Six of these fasteners hold a two-pole DC circuit breaker together for life, so 3,000,000 are needed a year. Each runs through four half-shells of glass-filled polyamide, in holes that narrow from 2.85 to 2.6 mm, and bears at both ends on the floor of a counterbore 5.2 mm across and 0.9 mm deep; the two floors lie 33.2 mm apart. The breakers stand packed side by side indoors at -5 to +40 °C, so nothing may project from the counterbores, and the joint must stay shut under the gas pressure of a 10 kA break, still to be measured, without cracking the shells as it is closed.

The joint is closed once, against plastic, so the closing force matters as much as the strength. I chose a semi-tubular rivet, cold headed from soft C10C steel that can spread without splitting, and zinc plated against rust.

- **Shank:** 2.5 mm, which passes the narrowest 2.6 mm of the holes.
- **Head:** 4.7 mm across and 0.8 mm high, so it lies 0.1 mm below the side face.
- **Tail:** bored 1.8 mm, which leaves a wall of 0.35 mm. The ring has 2.4 mm² of steel against 4.9 mm² in a solid shank, so it rolls outward under less force.

Before closing, the tail stands 1.6 mm past the far floor. Rolled over, the same steel makes a rim 3.9 mm across and 0.4 mm high, well inside the counterbore. The bore reaches 0.5 mm into the clamped length, and that ring is the weakest section of the shank. The rim is weaker still: its root, 2.5 mm across and 0.4 mm high, has 3.1 mm² in shear, which at 0.58 of the tensile strength holds only as much as 1.8 mm² in tension. Rolling hardens it somewhat, but I don't count on that, so the gas pressure must be judged against the rim.

CAD program (CadQuery, mm):

```python
"""Rivet. Semi-tubular; origin under the head. The blank's hollow tail has the volume of the clinch."""

import cadquery as cq

PITCH = 17.5
RIVET_HEAD, RIVET_HEAD_H, RIVET_SINK = 4.7, 0.8, 0.9
RIVET_D, RIVET_BORE, CLINCH_D, CLINCH_H = 2.5, 1.8, 3.9, 0.4

clinched = True

grip, tail = 2 * (PITCH - RIVET_SINK), CLINCH_D if clinched else RIVET_D
end = -grip - CLINCH_H * (CLINCH_D ** 2 - RIVET_BORE ** 2) / (tail ** 2 - RIVET_BORE ** 2)

head = cq.Workplane("XY").circle(RIVET_HEAD / 2).extrude(RIVET_HEAD_H).faces(">Z").edges().fillet(0.4)
shank = cq.Workplane("XY").circle(RIVET_D / 2).extrude(-grip)
foot = cq.Workplane("XY", origin=(0, 0, end)).circle(tail / 2).extrude(-grip - end)
bore = cq.Workplane("XY", origin=(0, 0, end)).circle(RIVET_BORE / 2).extrude(0.5 - grip - end)

result = head.union(shank).union(foot).cut(bore)
```
